Background: the moving part of a vacuum pump's relief valve. It seals for weeks, then lifts to let gas out. Distances are from the seat plane, outward.

Requirements:
- Seals on an O-ring of about 12.4 mm mean diameter, in a groove that ends at 15.6 mm.
- Runs in a cap with a 19 mm bore from 2 to 22 mm, then a 4 mm hole from 22 to 29 mm. Gas leaves through six 5 mm holes in the cap's wall, centred at 9 mm.
- A spring, 7 mm inside and 8 mm outside, sits between the poppet and the cap's shoulder at 22 mm. Closed, it is 17 mm long and pushes with 1.7 N.
- Lifts 4 mm to a firm stop.
- Gas arrives through an 8 mm bore and must pass the poppet without being throttled more than there.
- Works in any attitude, unlubricated, in damp gas.
- 300 a year.

A light spring closes this valve, so the poppet must neither tilt nor jam. It is guided twice: the head, 18.8 mm in the 19 mm bore, and a 3.8 mm stem in the 4 mm hole.

A round head would block the gas, so four flats are milled, 15.6 mm across. Between them and the bore about 51 mm² stays open, slightly more than the 8 mm bore's 50 mm². Deeper flats would uncover the O-ring's groove.

The head is 5 mm thick, which gives the spring its 17 mm. A 6.5 mm stem centres the spring and ends at 18 mm, so its shoulder meets the cap after 4 mm of lift and the spring is never crushed.

304L stands damp gas. Turned from bar, the part weighs about 14 g, or 8% of the spring's force, so attitude hardly shifts the opening pressure.

The part in OpenSCAD (millimetres):

```openscad
// Relief poppet.

$fn = 96;

POPPET_LIFT = 4;
POPPET_H = 5;
POPPET_FLATS = 15.6;  // four lands guide the head in the cap; gas passes its flats
POPPET_OUT = [[18.8, POPPET_H], [6.5, 22 - POPPET_LIFT], [3.8, 28]];  // [diameter, z of its end]
eps = 0.01;

// Round piece that starts at z = 0; the lands get thinner as they go up.
module turned(lands) {
    for (land = lands)
        cylinder(d = land[0], h = land[1]);
}

intersection() {
    turned(POPPET_OUT);
    translate([-POPPET_FLATS / 2, -POPPET_FLATS / 2, -eps])
        cube([POPPET_FLATS, POPPET_FLATS, POPPET_OUT[2][1] + 2 * eps]);
}
```
